This short upright bar hangs under a bracket on the side of a 0.7 kg instrument head. A stand's arm grips it, so the head can slide and swivel.

Take the bracket's underside as z = 0, with the bar's axis vertical.

- The bracket has a blind 8 mm bore, 5.7 mm deep, open downward with a 0.3 mm lead-in. A 3.4 mm hole runs on up the axis.
- An M3 thumbscrew comes down that hole; its tip reaches z = +2.
- The arm's eye has a 10 H7 bore, 18 mm long, and an M5 screw that presses on the bar. Its centre is set anywhere from z = -11 to z = -45.
- The head's weight acts 41 mm off the axis, and the head may be tilted: up to 0.35 N·m at the bracket.
- The bar must not work loose when the head is swivelled.
- Wiped with alcohol; 300 a year.

At its lowest setting the eye ends at z = -54, so a 72 mm bar leaves 18 mm to spare. I turn it from stainless 303 and grind it to 9.92 mm, to slide in the 10 H7 eye without a coating to wear.

Swivelling twists the joint at the top, so a plain thread there could unscrew. Instead, the top is an 8.03 mm spigot pressed into the 8 mm bore. It is 5.5 mm long, 0.2 short of the bore's floor, so the shoulder seats first and squares the bar.

An M3 thread, 6 mm deep in the spigot's end, takes the thumbscrew with 3.5 mm of engagement. That holds the shoulder up if the press fit ever slips. Bending at the drilled spigot is 350 / 50 mm³ = 7 MPa.

The part in build123d (millimetres):

```python
"""Stub."""

import math
from typing import NamedTuple
from build123d import *

PITCH = {2: 0.4, 2.5: 0.45, 3: 0.5, 5: 0.8, 6: 1, 8: 1.25}
POINT = 118
LEAD_IN = 0.3
NZ = (0, 0, -1)
UP = (Align.CENTER, Align.CENTER, Align.MIN)


class Holes(NamedTuple):
    """A pattern of like holes: their mouths, the way in, size and depth."""
    at: list
    way: tuple
    d: float
    depth: float
    kind: str = "drill"  # drill, tap, ream or flat
    through: bool = True
    mouth: float = 0  # diameter of a 90 degree countersink or lead-in
    recess: tuple = ()  # counterbore: diameter, depth

    @property
    def core(self):
        """Diameter of the drill."""
        return {"tap": self.d - PITCH.get(self.d, 0), "ream": round((self.d - 0.2) * 20) / 20}.get(self.kind, self.d)

    @property
    def drilled(self):
        """Depth of the drill's full diameter."""
        return self.depth + (0 if self.through else {"tap": 2.5 * PITCH.get(self.d, 0), "ream": 0.8}.get(self.kind, 0))


ROD_D = 9.92
STUB_L, SPIGOT_D, SPIGOT_L = 72, 8, 5.5  # the spigot is pressed into the mount block
STUB_TAP = Holes([(0, 0, SPIGOT_L)], NZ, 3, 6, "tap", False)
PRESS = 0.03


def bore(*patterns):
    """Cuts patterns of holes into the piece that is being built."""
    for h in patterns:
        with Locations(*[Plane(p, z_dir=h.way) for p in h.at]):
            Cylinder(h.d / 2, h.depth, align=UP, mode=Mode.SUBTRACT)
            if h.mouth:
                Cone(h.mouth / 2, h.d / 2 - 0.1, (h.mouth - h.d) / 2 + 0.1, align=UP, mode=Mode.SUBTRACT)
            if h.recess:
                Cylinder(h.recess[0] / 2, h.recess[1], align=UP, mode=Mode.SUBTRACT)
            if not h.through and h.kind != "flat":
                Cylinder(h.core / 2, h.drilled, align=UP, mode=Mode.SUBTRACT)
                with Locations((0, 0, h.drilled)):
                    Cone(h.core / 2, 0, h.core / 2 / math.tan(math.radians(POINT / 2)), align=UP, mode=Mode.SUBTRACT)


def half_section(points):
    """A turned piece's half section, from (radius, z) points."""
    with BuildSketch(Plane.XZ) as section:
        Polygon(*points, align=None)
    return section.sketch


rod, spigot = ROD_D / 2, (SPIGOT_D + PRESS) / 2
with BuildPart() as stub:
    revolve(half_section([(0, SPIGOT_L), (spigot - LEAD_IN, SPIGOT_L), (spigot, SPIGOT_L - LEAD_IN), (spigot, 0), (rod, 0), (rod, 0.5 - STUB_L), (rod - 0.5, -STUB_L), (0, -STUB_L)]), Axis.Z)
    bore(STUB_TAP)

result = stub.part
```
